An optical encoder at the rear of a motor needs a part that holds its lamp below a spinning glass disc and its circuit board above. Heights are from the bracket's flat rear face, angles from x, in mm.

- Bracket: central collar 20 h8, 1.5 high; M3 threads on radius 25.5 at 0, 130 and 230°; a 3 mm hole, 3.5 deep, on radius 27 at 280°.
- Board: 58 across, underside at 12.9. It has 3.2 holes over the threads, and 2.0 holes on radius 26.3 at 55 and 305° to place it.
- Lamp: 4.7 diameter, 5 high, base at 3.3, on radius 16.5 at 270°. Its two wires leave outward.
- Disc: 40 across, from 9.8 to 10.8, on a hub 20 across. A hex key must reach the hub's screw at height 5, from 90°.
- Keep within 65 diameter. About 100 °C.
- 20,000 a year.

The seats for the lamp and the board are put in one moulding of PBT-GF30, which stays stiff at 100 °C.

A 20.1 mm bore centres it on the collar. A peg clocks it: 2.94 wide across the radius to fit the 3 mm hole, but only 2 thick along it, so that it doesn't fight the bore. Thinness alone isn't enough: with its corners on the 2.94 circle it could shift only 0.04 mm each way along the radius, where a plain round peg has 0.03. With the bore's 0.05 that makes 0.09, and the moulded radius of 27 alone can be out by 0.1. So the peg's four corners are bevelled until each rounded end is 0.6 mm long, which gives 0.12, or 0.17 with the bore. That leaves 0.07 for the bracket's hole, and the bracket's designer is asked to hold its radius of 27 within 0.05. Three hollow posts carry the board at 12.9, and the same screws run through board and post into the bracket, so they squeeze plastic only in compression. Two pins of 1.9 mm place the board over the disc.

The lamp stands in a cup of 4.8 bore with its seat at 3.3; its top is then 1.5 mm below the disc. Slots let its wires out. A window 7 mm wide in the outer wall admits the hex key. The floor is 2 mm, and the wall tapers from about 1.8 to 1.4 for release from the tool.

CAD program (build123d, mm):

```python
"""Encoder carrier.

z = 0 is the bracket's flat rear face. Constants that end in _Z are measured from the motor's mounting face, 116.5 in front of it.
"""

import math
from build123d import *

DRAFT = 1
PLATFORM_Z = 116.5
COLLAR_D = 20
M3_CLEAR = 3.4
CARRIER_D, CARRIER_FLOOR, CARRIER_WALL, POST_D, KEY_WINDOW = 58, 2, 1.6, 6.6, 7
POST_R = 25.5
POST_ANGLES = (0, 130, 230)
DOWEL_R, DOWEL_ANGLES, DOWEL_D = 26.3, (55, 305), 2
CARRIER_PEG_R = 27
CARRIER_PEG_ANGLE = 280
CARRIER_PEG = (2, 2.94, 2.5, 0.6)  # thickness along the radius, width, height, length of each rounded end
BOARD_Z = 129.4
BOARD_T = 1.6
TRACK_R = 16.5
LED_D = 4.7
LED_Z = 119.8
UP = (Align.CENTER, Align.CENTER, Align.MIN)
DOWN = (Align.CENTER, Align.CENTER, Align.MAX)


def lean(depth, angle=DRAFT):
    return depth * math.tan(math.radians(angle))


def polar(radius, angle):
    return radius * math.cos(math.radians(angle)), radius * math.sin(math.radians(angle))


def half_section(points):
    """A closed outline of (radius, z) points, to revolve."""
    with BuildSketch(Plane.XZ) as sketch:
        Polygon(*points, align=None)
    return sketch.sketch


POST_H = BOARD_Z - PLATFORM_Z


def carrier_peg(thick, wide, high, land):
    across = (land + math.sqrt(wide**2 - land**2)) / math.sqrt(2)  # between opposite bevels
    with BuildPart() as peg:
        Cylinder(wide / 2, high, align=DOWN)
        chamfer(peg.edges().sort_by(Axis.Z)[0], 0.3)
        Box(thick, wide, high, align=DOWN, mode=Mode.INTERSECT)
        Box(across, across, high, rotation=(0, 0, 45), align=DOWN, mode=Mode.INTERSECT)  # bevels the corners, for play along the radius
    return peg.part


out, rim, seat = CARRIER_D / 2, POST_H - 1, LED_Z - PLATFORM_Z
bore, cup = COLLAR_D / 2 + 0.05, LED_D / 2 + 0.05
with BuildPart() as carrier:
    revolve(half_section([(bore + 0.4, 0), (out, 0), (out - lean(rim), rim), (out - CARRIER_WALL, rim), (out - CARRIER_WALL - lean(rim), CARRIER_FLOOR),
                          (bore, CARRIER_FLOOR), (bore, 0.4)]), Axis.Z)
    with Locations(*[polar(POST_R, a) for a in POST_ANGLES]):
        Cone(POST_D / 2, POST_D / 2 - lean(POST_H), POST_H, align=UP)
        Cone(M3_CLEAR / 2 - 0.05, M3_CLEAR / 2 + lean(POST_H, 0.6), POST_H, align=UP, mode=Mode.SUBTRACT)
    with Locations(*[polar(DOWEL_R, a) for a in DOWEL_ANGLES]):  # pins that place the board over the disc
        Cone(1.9, 1.9 - lean(rim), rim - 0.5, align=UP)
        with Locations((0, 0, rim - 0.5)):
            Cylinder(DOWEL_D / 2 - 0.05, 1.5 + BOARD_T - 0.2, align=UP)
            with Locations((0, 0, 1.5 + BOARD_T - 0.2)):
                Cone(DOWEL_D / 2 - 0.05, DOWEL_D / 2 - 0.4, 0.7, align=UP)
    with Locations((0, -TRACK_R)):  # cup for the LED
        Cone(cup + 1.4, cup + 1.25, seat + 3.5, align=UP)
        with Locations((0, 0, seat)):
            Cone(cup, cup + 0.05, 3.5, align=UP, mode=Mode.SUBTRACT)
    with BuildSketch(Plane.XY.offset(seat - 0.5)):  # slots for its wires, and the window for the hex key
        with Locations((0, -TRACK_R - 3), (0, -out + 1)):
            Rectangle(2.6, 4)
        with Locations((0, out)):
            Rectangle(KEY_WINDOW, 8)
    extrude(amount=POST_H, taper=-DRAFT, mode=Mode.SUBTRACT)
    with PolarLocations(CARRIER_PEG_R, 1, CARRIER_PEG_ANGLE):
        add(carrier_peg(*CARRIER_PEG))

result = carrier.part
```
